- Holds a radio receiver on the aluminium floor of a combat robot and shields it from shocks.
- Receiver: 50 × 36 × 18 mm, 32 g.
- A foam pad, 5 mm thick, lies under it and another on top. They work best when squeezed to between 3 and 4 mm.
- The floor is a flat 1.9 mm sheet and can be drilled for M4 screws.
- All leads leave at one short end of the receiver, within 12 mm of its middle and about 14 mm above the floor. They have to stay plugged in while the box is fitted.
- A shaft passes 42 mm above the floor.
- One a year.

The floor already makes one side, so this is a cap with an open bottom that clamps receiver and foam in place. Inside it measures 51 × 37 mm, half a millimetre free all round. The height of 25.2 mm squeezes each 5 mm pad to 3.6 mm.

An opening of 28 × 20 mm at one short end runs down to the floor. The box drops over the receiver with every lead still plugged in.

Walls and lid are 2 mm; the receiver weighs 32 g, so little more is needed. The total height of 27.2 mm stays well under the shaft. Two ears, 3 mm thick, have 4.5 mm holes for M4 screws, 54 mm apart.

For a single box, printing in ABS needs no tooling. It is printed upside down on its lid, so the cavity needs no support; only the ears do.

The model, in CadQuery:

```python
"""Receiver box."""

import cadquery as cq

ON = (True, True, False)
PANEL_HOLE = 4.5
RECEIVER = (50, 36, 18)
BOX_WALL = 2
PAD_SQUEEZED = 3.6
BOX_EAR = RECEIVER[1] / 2 + BOX_WALL + 7
BOX_ROOM = (RECEIVER[0] + 1, RECEIVER[1] + 1, RECEIVER[2] + 2 * PAD_SQUEEZED)

box = (
    cq.Workplane("XY")
    .box(
        BOX_ROOM[0] + 2 * BOX_WALL,
        BOX_ROOM[1] + 2 * BOX_WALL,
        BOX_ROOM[2] + BOX_WALL,
        centered=ON,
    )
    .edges("|Z")
    .fillet(2.5)
)
ears = cq.Workplane("XY").slot2D(2 * BOX_EAR + 12, 12, 90).extrude(3)
room = cq.Workplane("XY").box(*BOX_ROOM, centered=ON)
leads = cq.Workplane("XY", origin=(-BOX_ROOM[0] / 2, 0, 0)).box(10, 28, 20, centered=ON)
holes = (
    cq.Workplane("XY")
    .pushPoints([(0, BOX_EAR), (0, -BOX_EAR)])
    .circle(PANEL_HOLE / 2)
    .extrude(3)
)

result = (
    box.union(ears)
    .cut(room)
    .cut(leads)  # for the leads
    .cut(holes)
)
```
